This forked body hinges a 63 mm air cylinder to a bracket eye, 20,000 a year, in damp air from -10 to +60 °C, and carries 3,117 N push or pull along the cylinder axis, shared by two lugs. Measured from the cylinder's cover face and axis, it meets a spigot 45 mm across and 4 mm high (recess H11), four M8 × 20 socket screws (heads to 13.27 mm, threads 16 mm deep) on a 56.5 mm square, and a 16 mm pin crossing the axis at 32 mm, in two pressed bushes 18 mm outside (H7 seats) and 14 mm long. The eye is up to 39.8 mm wide with a 17 mm nose radius, the fork gap is 40 H14 and the outside 70 h14, circlips reaching 11.3 mm from the pin axis bear on the outer cheeks, and the body must keep within a 75 mm square and 16 mm beyond the pin.

Two lugs on a square flange, with screws that must stay reachable beside them, suit one aluminium die casting at this volume.

- **Lugs:** 14.7 mm thick, tapering to a 14.5 mm nose radius. That leaves 5.5 mm over the bush seat and a flat cheek for the circlip. Pull gives 1,559 N / 168 mm² = 9.3 MPa beside the seat; A380 yields at about 160 MPa.
- **Roots:** cored from the cover side to avoid thick, porous metal, with a 3.5 mm arch left round each seat.
- **Flange:** 73 mm square and 9.5 mm thick, pocketed to a 3 mm floor, with full-depth pads at the screws. Counterbores leave 6.5 mm under the heads, so the screws enter the cover by 13.5 mm.
- **Recess:** 5 mm deep, so the spigot never bottoms.
- **Cheeks:** slides cast the outer pair upright. The inner pair is milled to 40.2 mm, because draft would exceed H14.
- **Seats:** reamed in line, each with a 20-degree lead-in from outside.

CAD program (CadQuery, mm):

```python
"""Body."""

import math
import cadquery as cq

SCREW_SQUARE = 56.5
SCREW_HOLE = 9  # clears M8
SEAT_HEIGHT = 6.5  # metal under the screw heads
RECESS_D = 45  # H11, on the cylinder's spigot
RECESS_DEPTH = 5
PIN_HEIGHT = 32
FORK_GAP = 40.2  # 40 H14, guides the eye
FORK_WIDTH = 69.6  # 70 h14
SIDE = 73
FLANGE_T = 9.5
CORNER_R = 5.5
EDGE_R = 1.5
SEAT_D = 14.3  # takes the knurled head of an ISO 4762 M8, wherever the screw lies in its hole
SEAT_FILLET = 0.5
DIMPLE_D = 7.5
DIMPLE_DEPTH = 1
RING_D = 51.5
RECESS_CHAMFER = 0.8
RECESS_FILLET = 0.5
RIM = 3
PAD_R = 12.5
POCKET_DEPTH = 6.5
POCKET_CORNER_R = 5
POCKET_FILLET = 1.5
POCKET_EDGE_R = 0.5
WEB_WIDTH = 15.5  # over a pair of webs
WEB_LENGTH = 12  # runs into ring and pad
WEB_DROP = 0.4
SLOT_WIDTH = 6
SLOT_DEPTH = 3.5  # the two on -X
SHALLOW_SLOT_DEPTH = 0.8  # the two on +X
SLOT_FILLET = 0.5
NOSE_R = 14.5
LUG_TAPER = 10
LUG_EDGE_R = 0.8
INNER_EDGE_R = 2  # as cast, before the cheek is milled
ROOT_FILLET = 1.5
FORK_FILLET = 2
LUG_CORE_X = 29.5  # each lug's root is cored out from the pocket under it
LUG_CORE_LENGTH, LUG_CORE_WIDTH, LUG_CORE_DEPTH = 28, 6.5, 18
LUG_CORE_WALL = 3.5  # the arch left round the bush seat
LEAD_IN, LEAD_ANGLE = 1, 20  # for pressing the bushes in
DRAFT = 1.5
CORE_DRAFT = 4
DEEP_DRAFT = 2.5  # on lug cores and screw pins
STOCK = 0.3  # the least on machined faces
FLOOR_CLEAR = 0.2  # cutters stay this far off the cast floors
BUSH_D = 18


def tan(angle):
    return math.tan(math.radians(angle))


PIVOT = cq.Plane(origin=(0, 0, PIN_HEIGHT), xDir=(0, 0, 1), normal=(1, 0, 0))
CAST_CHEEK = cq.Plane(
    origin=(FORK_GAP / 2 - STOCK, 0, PIN_HEIGHT + NOSE_R), xDir=(0, 1, 0), normal=(1, 0, -tan(DRAFT))
)
LEAD_START = FORK_WIDTH / 2 - LEAD_IN
SCREWS = [(x * SCREW_SQUARE / 2, y * SCREW_SQUARE / 2) for x in (-1, 1) for y in (-1, 1)]
UPRIGHT = (True, True, False)


def core(d, length, angle):
    """A round core along Z that narrows from d by its draft."""
    return cq.Workplane(obj=cq.Solid.makeCone(d / 2, d / 2 - length * tan(angle), length))


def rounded(length, width, radius):
    return cq.Sketch().rect(length, width).vertices().fillet(radius)


def at_height(body, z, reach=SIDE):
    """The level edges at z that stay within reach of the Z axis, along X and Y."""
    return body.edges(
        cq.selectors.BoxSelector((-reach, -reach, z - 0.05), (reach, reach, z + 0.05), boundingbox=True)
    )


def make_lug():
    """The lug on +X, as cast. Its foot reaches down through the flange's rounded edge."""
    foot = FLANGE_T - EDGE_R
    shoulder_y = NOSE_R * math.cos(math.radians(LUG_TAPER))
    shoulder_z = PIN_HEIGHT + NOSE_R * math.sin(math.radians(LUG_TAPER))
    root = shoulder_y + (shoulder_z - foot) * tan(LUG_TAPER)
    lug = (
        cq.Workplane("YZ")
        .moveTo(-shoulder_y, shoulder_z)
        .lineTo(-root, foot)
        .lineTo(root, foot)
        .lineTo(shoulder_y, shoulder_z)
        .threePointArc((0, PIN_HEIGHT + NOSE_R), (-shoulder_y, shoulder_z))
        .close()
        .extrude(FORK_WIDTH / 2)
        .cut(cq.Workplane(CAST_CHEEK).rect(2 * SIDE, 2 * SIDE).extrude(-SIDE))
    )
    for side, radius in (("<X", INNER_EDGE_R), (">X", LUG_EDGE_R)):
        lug = lug.faces(side).edges().filter(lambda e: e.Center().z > FLANGE_T).fillet(radius)
    return lug


def make_lug_core():
    """The hollow in the lug on +X. It passes outside the ring and ends in a saddle under the bush seat."""
    return (
        cq.Workplane("XY", origin=(LUG_CORE_X, 0, POCKET_DEPTH - POCKET_FILLET))
        .slot2D(LUG_CORE_LENGTH, LUG_CORE_WIDTH, 90)
        .extrude(LUG_CORE_DEPTH, taper=DEEP_DRAFT)
        .cut(cq.Workplane(PIVOT).cylinder(SIDE, BUSH_D / 2 + LUG_CORE_WALL))
        .edges()
        .filter(lambda e: e.Center().z > PIN_HEIGHT - NOSE_R)
        .fillet(POCKET_FILLET)
    )


def make_hollow():
    """The hollow between rim and screw pads: a middle with an arm to each side."""
    middle = cq.Workplane().box(SCREW_SQUARE, SCREW_SQUARE, POCKET_DEPTH, centered=UPRIGHT)
    arms = (
        cq.Workplane()
        .placeSketch(rounded(SIDE - 2 * RIM, SCREW_SQUARE - 2 * PAD_R, POCKET_CORNER_R))
        .extrude(POCKET_DEPTH, taper=CORE_DRAFT)
        .cut(middle)
    )
    pad = core(2 * PAD_R, POCKET_DEPTH, -CORE_DRAFT)
    for x, y in SCREWS:
        middle = middle.cut(pad.translate((x, y, 0)))
    return middle.union(arms).union(arms.rotate((0, 0, 0), (0, 0, 1), 90))


def make_webs(slot_depth):
    """A pair of webs along X, with the slot between them."""
    outer, inner = WEB_WIDTH / 2, SLOT_WIDTH / 2
    outer_root = outer + (POCKET_DEPTH - WEB_DROP) * tan(CORE_DRAFT)
    inner_root = inner - (slot_depth - WEB_DROP) * tan(CORE_DRAFT)
    return (
        cq.Workplane("YZ", origin=(RING_D / 2 - WEB_LENGTH / 2, 0, 0))
        .polyline(
            [
                (-outer, WEB_DROP),
                (-inner, WEB_DROP),
                (-inner_root, slot_depth),
                (inner_root, slot_depth),
                (inner, WEB_DROP),
                (outer, WEB_DROP),
                (outer_root, POCKET_DEPTH),
                (-outer_root, POCKET_DEPTH),
            ]
        )
        .close()
        .extrude(WEB_LENGTH)
    )


def make_ring():
    """The centring ring, still solid, on a foot that sinks into the pockets' floor."""
    foot = cq.Workplane("XY", origin=(0, 0, POCKET_DEPTH)).circle(RING_D / 2 + 2 * POCKET_FILLET).extrude(POCKET_FILLET)
    ring = core(RING_D, POCKET_DEPTH, -CORE_DRAFT).union(foot)
    return at_height(ring, POCKET_DEPTH, RING_D / 2 + POCKET_FILLET).fillet(POCKET_FILLET)


def make_casting():
    """What the die forms: mounting face toward -Z, pin along X."""
    lug, lug_core, ring = make_lug(), make_lug_core(), make_ring()
    webs, shallow_webs = make_webs(SLOT_DEPTH), make_webs(SHALLOW_SLOT_DEPTH)

    # Flange and lugs
    casting = (
        cq.Workplane()
        .placeSketch(rounded(SIDE, SIDE, CORNER_R))
        .extrude(FLANGE_T, taper=DRAFT)
        .faces(">Z")
        .edges()
        .fillet(EDGE_R)
        .union(lug)
        .union(lug.mirror("YZ"))
    )
    lug_roots = cq.selectors.BoxSelector((-SIDE, -20, FLANGE_T - 0.05), (SIDE, 20, FLANGE_T + 0.05))
    casting = casting.edges(lug_roots).fillet(ROOT_FILLET)

    # Hollow between rim and screw pads
    casting = casting.cut(make_hollow())
    casting = at_height(casting, 0, SIDE / 2 - RIM / 2).fillet(POCKET_EDGE_R)
    casting = at_height(casting, POCKET_DEPTH).fillet(POCKET_FILLET)

    # Centring ring, tied to each pad by two webs
    for pair, angle in ((webs, 135), (webs, 225), (shallow_webs, -45), (shallow_webs, 45)):
        casting = casting.union(pair.rotate((0, 0, 0), (0, 0, 1), angle))
    casting = casting.union(ring)
    casting = at_height(casting, SLOT_DEPTH).filter(lambda e: e.geomType() == "CIRCLE").fillet(SLOT_FILLET)

    # Lug roots, cored out
    casting = casting.cut(lug_core).cut(lug_core.rotate((0, 0, 0), (0, 0, 1), 180))

    # Recess with its bevelled mouth, and the dimple behind it
    recess = core(RECESS_D - 2 * STOCK, RECESS_DEPTH + FLOOR_CLEAR, CORE_DRAFT)
    casting = (
        casting.cut(recess.faces(">Z").edges().fillet(RECESS_FILLET))
        .cut(core(RECESS_D + 2 * RECESS_CHAMFER, 2 * RECESS_CHAMFER, 45))
        .cut(core(DIMPLE_D, DIMPLE_DEPTH, -CORE_DRAFT).translate((0, 0, FLANGE_T - DIMPLE_DEPTH)))
    )

    # Screw holes and their seats, each pair cored by one stepped pin
    hole = core(SCREW_HOLE, SEAT_HEIGHT, -DEEP_DRAFT)
    seat = core(SEAT_D, FLANGE_T, -DEEP_DRAFT).faces("<Z").edges().fillet(SEAT_FILLET)
    pin = hole.union(seat.translate((0, 0, SEAT_HEIGHT)))
    for x, y in SCREWS:
        casting = casting.cut(pin.translate((x, y, 0)))
    return casting


body = make_casting()

# Wall of the recess, milled to H11 above its cast floor
body = body.cut(
    cq.Workplane().circle(RECESS_D / 2).extrude(RECESS_DEPTH).faces(">Z").edges().fillet(RECESS_FILLET)
)

# Inner cheeks, milled parallel because their draft is more than H14 allows
body = body.cut(
    cq.Workplane()
    .box(FORK_GAP, SIDE, PIN_HEIGHT + NOSE_R, centered=UPRIGHT)
    .edges("|Y")
    .fillet(FORK_FILLET)
    .translate((0, 0, FLANGE_T + FLOOR_CLEAR))
)

# Bush seats, each with a lead-in from outside
lead_in = (
    core(BUSH_D, 2 * LEAD_IN, -LEAD_ANGLE)
    .rotate((0, 0, 0), (0, 1, 0), 90)
    .translate((LEAD_START, 0, PIN_HEIGHT))
)
body = (
    body.cut(cq.Workplane(PIVOT).cylinder(SIDE, BUSH_D / 2))
    .cut(lead_in)
    .cut(lead_in.rotate((0, 0, 0), (0, 0, 1), 180))
)

result = body
```
